On a winding machine a wet glass band runs through the middle of a turning shaft and out of a head at its front. Design the shaft. Positions count backwards from the front face of the front bearing.

- Two ball bearings, bore 30 and 9 wide, at 0 to 9 and 181 to 190.
- Toothed pulley, bore 30, at 190 to 256, fitted from behind and held by an M6 set screw.
- A cover's outer face at 275, with a 40 mm hole. The shaft must come through it into a roller guide bored 34.
- The head has a socket of 36, 30 deep, whose floor is 190 in front of the datum. An M8 set screw holds it.
- A ceramic ring, 22 outside, 16 inside and 10 long, guides the band at each end. It is glued in.
- Half a turn each way at 100 rpm, 10 N m. The band can pull 200 N sideways, 230 in front of the datum.
- Resin and solvent inside and out.
- Thirty needed yearly.

Resin runs through it all day, so I take 304 stainless, from drawn tube, because the band needs a bore over the whole length anyway. It is turned, with the bearing seats cut against the tailstock to keep so slender a piece from bending away.

The front part is 36 mm for the head's socket. At the front bearing it steps down to 30 mm and stays there to the end. The step locates the shaft against the inner ring, and the plain 30 mm lets it slide in from the front through both bearings, with the pulley following from behind.

Total length is 480 mm, ending 15 mm beyond the cover. The bore is 18 mm, clear of the 16 mm rings, so the band touches only ceramic. A 22 mm recess, 10 deep, holds a ring at each end.

The side pull gives 46 N m at the step, about 20 MPa in the 30/18 section.

CAD program (FreeCAD, mm):

```python
"""Eye shaft. z runs backwards, and the front bearing's front face, from which the brief counts, lies at z = -20."""

import FreeCAD as App
import Part
from FreeCAD import Vector

LEAD = 1  # lead-in chamfer of the shaft's ends
COLLAR_T = 20
BAR_DEEP = 150
BAR_FRONT = 700
BAR_BACK = BAR_FRONT + BAR_DEEP
EYE_D = 30
EYE_TUBE = 36
EYE_BORE = 18
EYE_TIP = 250
EYE_HEAD_LONG = 70
EYE_SOCKET = 30
HOOD_Y = BAR_BACK + 105
EYELET = (16, 22, 10)


def half_section(outside, inside):
    """The section of a round piece, from (diameter, z) points with z rising."""
    points = [Vector(d / 2, 0, z) for d, z in outside + inside[::-1]]
    return Part.Face(Part.makePolygon(points + points[:1]))


EYE_FRONT, EYE_END = EYE_HEAD_LONG - EYE_SOCKET - EYE_TIP, HOOD_Y - BAR_FRONT + 15
EYE_SHAFT = ([(EYE_TUBE - 2 * LEAD, EYE_FRONT), (EYE_TUBE - 0.04, EYE_FRONT + LEAD), (EYE_TUBE - 0.04, -COLLAR_T), (EYE_D, -COLLAR_T), (EYE_D, EYE_END - LEAD), (EYE_D - 2 * LEAD, EYE_END)],
             [(EYELET[1], EYE_FRONT), (EYELET[1], EYE_FRONT + EYELET[2]), (EYE_BORE, EYE_FRONT + EYELET[2]), (EYE_BORE, EYE_END - EYELET[2]), (EYELET[1], EYE_END - EYELET[2]), (EYELET[1], EYE_END)])

result = half_section(*EYE_SHAFT).revolve(Vector(0, 0, 0), Vector(0, 0, 1), 360)
Part.show(result)
```
